Two parallel beam tubes of a robot track, with inner faces 340 mm apart, have to be tied together at intervals. The tubes' outside corners have a radius of 16 mm, and the tie's top lies 40 mm above their undersides. The same tie carries a post for the walkable cover and a sheet trough for a cable chain, both on its flat top. Measured from the middle between the tubes, the post's foot is centred 145 mm to the left. It is 46 mm across by 120 mm along the track, with M8 screws on 26 x 88 mm. The trough's two M6 screws are 31 and 75 mm to the left. A person of 100 kg at the cover's far edge puts 530 N m into the post. Yearly need: 2,000 pieces.

I need a flat top 120 mm wide, stiffness against the post's moment, and ends that weld to both tubes. A 120 x 40 x 8 channel, laid with its open side down, gives all three from one saw cut at 340 mm and a bevel on the left end. Flat bar of the same 8 mm would bend far more, because the channel's two legs supply most of the depth.

If the whole 530 N m goes into the channel, its section modulus of 6.3 cm³ gives 84 MPa, well within S235. The ends are weaker: the lowest 16 mm of each leg faces the tube's rounded corner, and the upper 24 mm alone has 2.3 cm³, which gives 233 MPa, right at yield. So at both ends I have the weld fill that corner for 12 mm further down, to where the gap is 5.4 mm wide; 36 mm of depth then gives 5.1 cm³ and 104 MPa.

The post's foot ends 2 mm from the left tube, so a fillet weld on top would lift it. The left end therefore has a 6 mm bevel along its top edge, which stops 2 mm short of the M8 threads, and the weld that fills it is ground flush. The 8 mm top takes an M8 thread one diameter deep, so the four post screws and the two M6 trough screws need no nuts underneath, where nobody can reach once the track stands on the floor. I tap them after welding, so that posts and troughs line up along the whole section.

The part in build123d (millimetres):

```python
"""Cross rib."""

from build123d import *

TUBE_X = 210
TUBE_W = 80
BEAM_IN = TUBE_X - TUBE_W / 2
RIB_W = 120
RIB_H = 40
RIB_WALL = 8
RIB_BEVEL = 6  # for a weld ground flush, since the post's foot reaches over it
POST_X = -145
BASE_GRID = (26, 88)
CHAIN_X = -53
CHAIN_SCREW_X = 22


def grid(across, along, x=0, y=0):
    """The four corners of a hole pattern about (x, y)."""
    return [(x + i * across / 2, y + k * along / 2) for i in (-1, 1) for k in (-1, 1)]


RIB_TAPS = {8: grid(*BASE_GRID, POST_X), 6: [(CHAIN_X + s * CHAIN_SCREW_X, 0) for s in (-1, 1)]}

with BuildPart() as part:
    with BuildSketch(Plane.YZ):
        Rectangle(RIB_W, RIB_H, align=(Align.CENTER, Align.MAX))
        with Locations((0, -RIB_WALL)):
            Rectangle(RIB_W - 2 * RIB_WALL, RIB_H, align=(Align.CENTER, Align.MAX), mode=Mode.SUBTRACT)
    extrude(amount=BEAM_IN, both=True)  # at both ends the weld fills the tube's rounded corner, 12 down from the flat wall
    chamfer(part.faces().sort_by(Axis.X)[0].edges().group_by(Axis.Z)[-1], RIB_BEVEL)
    for size, spots in RIB_TAPS.items():
        with Locations(*spots):
            Hole(size / 2)

result = part.part
```
